The end face of a low cart that runs between two rails. Datum: centre of its lower edge; z up, y inward from the face.
- Rail ledges: top at z 45 from x ±470 outward; webs at x ±525.
- Lift decks end behind it, x ±376 to ±510, up to z 205; hide them.
- Lid: underside at z 188, M5 at x ±115 and ±340, y 25.
- At z 148: 22 mm lamp (x -125), 16 mm key switch (-67), 22 mm stop button (-10), 45 x 16 mm gauge (84), 52 x 34 mm range sensor (164), tilted up 9°.
- Bumpers at x ±352, z 78: M10 stem, M5 at ±62 beside it.
- M18 sensors look up at x ±270, y 33; another looks through a 30 mm opening at x -200, y 33.
- Lane stops press at x ±497, z 130, at creep speed. Gussets 6.35 mm thick on the cart's side plates back the sheet there, out to x ±500.
- Lane-end sensors behind it look out past its edges at x ±496, z 76.
- Lugs welded to its back at x ±439, z 52 to 155, take M8 screws through the side plates.
- 200 a year.

One laser-cut sheet with one fold can carry every fitting, with shelves welded to its back for the gauge, the range sensor and the sensor under the 30 mm opening: S235, 3.04 mm thick, powder coated.

The outline follows the lane. Below z 48 it is 916 mm wide, 12 mm clear of each ledge's inner edge. It then slants out to 1,020 mm at z 108, which leaves 15 mm to each web. The slant passes the axes of the lane-end sensors by 10 mm, so they can see out. Two ears rise to z 205 in front of the decks, and the lane stops meet them there, so they don't strike the fittings. The gussets behind the ears take the push.

Between the ears the top folds inward 55 mm at z 188. This flange stiffens the sheet, carries the lid on clinch nuts and holds the upward sensors. Reliefs of 4 mm part it from the ears, so the brake can fold it without tearing.

The holes for the lamp, key switch, stop button and M18 sensors are 0.4 mm over their threads. The range sensor's window is 3.5 mm taller than its face, so the sensor can tilt.

The model, in CadQuery:

```python
"""End panel. The face lies on y = 0. Its ears hide the ends of the lift decks."""

import cadquery as cq

T_SHEET = 3.04
CLEARANCE = {3: 3.4, 4: 4.5, 5: 5.5, 6: 6.6, 8: 9, 10: 11, 12: 13.5}
CLINCH_M5 = 6.4
SENSOR_HOLE = 18.4
HALF_W, SIDE_X, CART_H, BODY_H = 510, 458, 205, 188
SLANT_LOW, SLANT_HIGH, EAR_X, EAR_FOOT_X = 48, 108, 375, 366
FACE_Y = 530  # half the cart's length
PANEL_FLANGE, RELIEF = 55, 4
BUMPER_X = 352
BUMPER_Z = 78
BUMPER_SCREWS = (-62, 62)
ROW_Z, RUN_LAMP_X, KEY_SWITCH_X, STOP_X, GAUGE_X, LASER_X = 148, -125, -67, -10, 84, 164
GAUGE_WINDOW = (45, 16)
LASER_WINDOW = (52, 34)
EYE_X, EYE_IN = 270, 33  # pallet sensors in the panel's top flange
GAP_EYE_X = -200
GAP_WINDOW = 30
FLANGE_X = EAR_FOOT_X - RELIEF
COVER_XS = (-340, -115, 115, 340)
PANEL_SCREW_Y = FACE_Y - 25
SIDES = (-1, 1)


def mirrored(half):
    return [*half, *((-x, y) for x, y in reversed(half))]


start = BODY_H - 2 * T_SHEET
half = [(SIDE_X, 0), (SIDE_X, SLANT_LOW), (HALF_W, SLANT_HIGH), (HALF_W, CART_H), (EAR_X, CART_H), (EAR_FOOT_X, BODY_H),
        (EAR_FOOT_X, start - RELIEF), (FLANGE_X, start - RELIEF), (FLANGE_X, start)]
panel = (
    cq.Workplane("XZ")
    .polyline(mirrored(half))
    .close()
    .extrude(-T_SHEET)
    .edges("|Y")
    .filter(lambda e: abs(e.Center().x) > EAR_X - 1)
    .fillet(4)
)
flange = (
    cq.Workplane("YZ")
    .moveTo(0, start - RELIEF)
    .lineTo(0, start)
    .tangentArcPoint((2 * T_SHEET, BODY_H), relative=False)
    .lineTo(PANEL_FLANGE, BODY_H)
    .lineTo(PANEL_FLANGE, BODY_H - T_SHEET)
    .lineTo(2 * T_SHEET, BODY_H - T_SHEET)
    .tangentArcPoint((T_SHEET, start), relative=False)
    .lineTo(T_SHEET, start - RELIEF)
    .close()
    .extrude(FLANGE_X, both=True)
)
panel = panel.union(flange)

panel = panel.copyWorkplane(cq.Workplane("XZ"))
for x, thread in ((RUN_LAMP_X, 22), (KEY_SWITCH_X, 16), (STOP_X, 22)):  # IEC 60947-5-1 panel holes
    panel = panel.pushPoints([(x, ROW_Z)]).hole(thread + 0.4, T_SHEET)
for x, window, room in ((GAUGE_X, GAUGE_WINDOW, 1), (LASER_X, LASER_WINDOW, 3.5)):
    panel = panel.cut(
        cq.Workplane("XZ")
        .center(x, ROW_Z)
        .rect(window[0] + 1, window[1] + room)
        .extrude(-T_SHEET)
        .edges("|Y")
        .fillet(3)
    )
panel = (
    panel.copyWorkplane(cq.Workplane("XZ"))
    .pushPoints([(s * BUMPER_X, BUMPER_Z) for s in SIDES])
    .hole(CLEARANCE[10], T_SHEET)
    .pushPoints([(s * BUMPER_X + x, BUMPER_Z) for s in SIDES for x in BUMPER_SCREWS])
    .hole(CLEARANCE[5], T_SHEET)
)

panel = (
    panel.copyWorkplane(cq.Workplane("XY", origin=(0, 0, BODY_H)))
    .pushPoints([(s * EYE_X, EYE_IN) for s in SIDES])
    .hole(SENSOR_HOLE, T_SHEET)
    .pushPoints([(GAP_EYE_X, EYE_IN)])
    .hole(GAP_WINDOW, T_SHEET)
    .pushPoints([(x, FACE_Y - PANEL_SCREW_Y) for x in COVER_XS])
    .hole(CLINCH_M5, T_SHEET)
)

result = panel
```
